On a bench tool that scribes glass and wafers, the user pushes the work against a fence to set it square to the cut. This part is the fence in front of the cut line, and it also shows how far the line will fall from the work's edge.

Origin: on the table, where the fence edge crosses the cut line. The work lies at positive x, the user at negative y.

- Work: 0.1 to 3 mm thick, up to 100 mm wide. A 100 mm wafer has a 32.5 mm flat, centred on the cut.
- The wheel's holder runs past the fence to x = -26.5, almost touching the table. Its near face is at y = -2.5.
- The table ends at y = -105, with a 0.8 mm chamfer on its top edge. An upright stands beyond x = -45.
- Distances from the cut are read to 1 mm, up to 100 mm.
- Push from the work: up to 20 N.
- Glass chips and frequent alcohol wiping.
- Yearly need: 300.

A straight edge and a scale are needed, both fixed to the table, so one flat strip does both jobs. It is laser-cut from 1 mm stainless 304, which needs no coating against alcohol, and the scale is engraved so that wiping cannot remove it.

The strip is 15 mm wide and runs from y = -3 to -105. Starting at 3 mm leaves 0.5 mm beside the passing holder. A 100 mm wafer's flat still bears on 32.5 / 2 - 3 = 13 mm of this edge.

Marks start at the fence edge, where the work's own edge is read against them. They stand at every millimetre from 4 to 100, counted from the cut line and not from the strip's end. Lengths of 5, 6.5 and 8 mm tell ones, fives and tens apart. Each is 0.25 mm wide and 0.3 mm deep.

The strip has no holes. It is bonded down over all its underside but the last 0.8 mm, above the table's chamfer. There 20 N gives only 20 / (15 x 101) = 0.013 N/mm² of shear.

CAD program (build123d, mm):

```python
"""Front ruler."""

from build123d import *

BASE = 210
RULER_W = 15
RULER_T = 1
RULER_GAP = 3
RULER_READS, TICK_LENGTHS = 100, {10: 8, 5: 6.5, 1: 5}
TICK_W, TICK_DEEP = 0.25, 0.3
UP = (Align.CENTER, Align.CENTER, Align.MIN)
DOWN = (Align.CENTER, Align.CENTER, Align.MAX)
RULER_TICKS = [(mm, next(length for step, length in TICK_LENGTHS.items() if mm % step == 0))
               for mm in range(RULER_GAP + 1, RULER_READS + 1)]
side = -1

with BuildPart() as ruler:
    with Locations((-RULER_W / 2, side * (BASE / 2 + RULER_GAP) / 2)):
        Box(RULER_W, BASE / 2 - RULER_GAP, RULER_T, align=UP)
    for length in TICK_LENGTHS.values():
        with Locations(*[(-length / 2, side * mm, RULER_T) for mm, tick in RULER_TICKS if tick == length]):
            Box(length, TICK_W, TICK_DEEP, align=DOWN, mode=Mode.SUBTRACT)

result = ruler.part
```
